Two carts a year each need one bottom rail for the cabinet's wide rear window. It spans 508 mm between two posts of 30 mm slotted profile, whose slot lips are 3 mm thick and 6.2 mm apart, and closes on a wall whose flat top is 535 mm above the road. Each post has a 5.5 mm hole right through it, along the rail's line and 15 mm above the wall's top, through which a key reaches the fixing in its slot. A clear pane, 5 mm thick and weighing 2.3 kg, stands on it and must be kept from moving in or out. The rail goes in from above, sliding down the posts' slots with its end fixings already started. Rain runs down the pane.

The pane needs a groove and the posts already set a system, so the sill is the same 30 × 30 mm slotted profile in 6063-T6, sawn to 508 mm. It lies on the wall's top and lines up with the posts' faces. The pane stands on the floor of the upper slot, 9.2 mm deep and 6.2 mm wide at the lips, so 1.2 mm of play is left across its thickness.

For the joints, the core is tapped M6 at both ends. A button-head screw of 16 mm sits with its head inside the post's slot, passes the 3 mm lip and has 13 mm in the sill; the thread is 20 mm deep. The sill itself needs no cross holes. Anodising covers the sawn ends too.

The model, in FreeCAD:

```python
"""Rear sill, drawn on end: z runs along it from the middle of one sawn end. In the cart it lies down with y pointing up, and the wall's top is at y = -15."""

import FreeCAD as App
import Part
from FreeCAD import Vector

UP = Vector(0, 0, 1)
DOWN = Vector(0, 0, -1)
PROFILE, SLOT_W, SLOT_LIP, SLOT_DEEP, SLOT_ROOM, SLOT_FLOOR, CORE_D = 30, 6.2, 3, 9.2, 16.4, 6.4, 5
HALF = PROFILE / 2
END_THREAD = 20
LEFT_X = -700
MID_X = -162


def hole(shape, d, depth, *points, up=UP):
    """Holes that enter at the points, on a face that looks along up."""
    for p in points:
        shape = shape.cut(Part.makeCylinder(d / 2, depth, Vector(*p), up * -1))
    return shape


def profile_outline():
    side = [(HALF, 1 - HALF), (HALF, -SLOT_W / 2), (HALF - SLOT_LIP, -SLOT_W / 2), (HALF - SLOT_LIP, -SLOT_ROOM / 2),
            (HALF - SLOT_DEEP + (SLOT_ROOM - SLOT_FLOOR) / 2, -SLOT_ROOM / 2), (HALF - SLOT_DEEP, -SLOT_FLOOR / 2)]
    side += [(x, -y) for x, y in side[::-1]]
    return [p for turn in (lambda x, y: (x, y), lambda x, y: (-y, x), lambda x, y: (-x, -y), lambda x, y: (y, -x)) for p in (turn(*q) for q in side)]


def profile(start, end):
    length = end - start
    points = [Vector(x, y, 0) for x, y in profile_outline()]
    outline = Part.makePolygon(points + points[:1])
    bar = Part.Face(outline).extrude(Vector(0, 0, length))
    bar = hole(bar, CORE_D, length, (0, 0, length))
    bar = hole(bar, 6, END_THREAD, (0, 0, length))
    bar = hole(bar, 6, END_THREAD, (0, 0, 0), up=DOWN)
    return bar


a = LEFT_X
b = MID_X

result = profile(a + HALF, b - HALF)
Part.show(result)
```
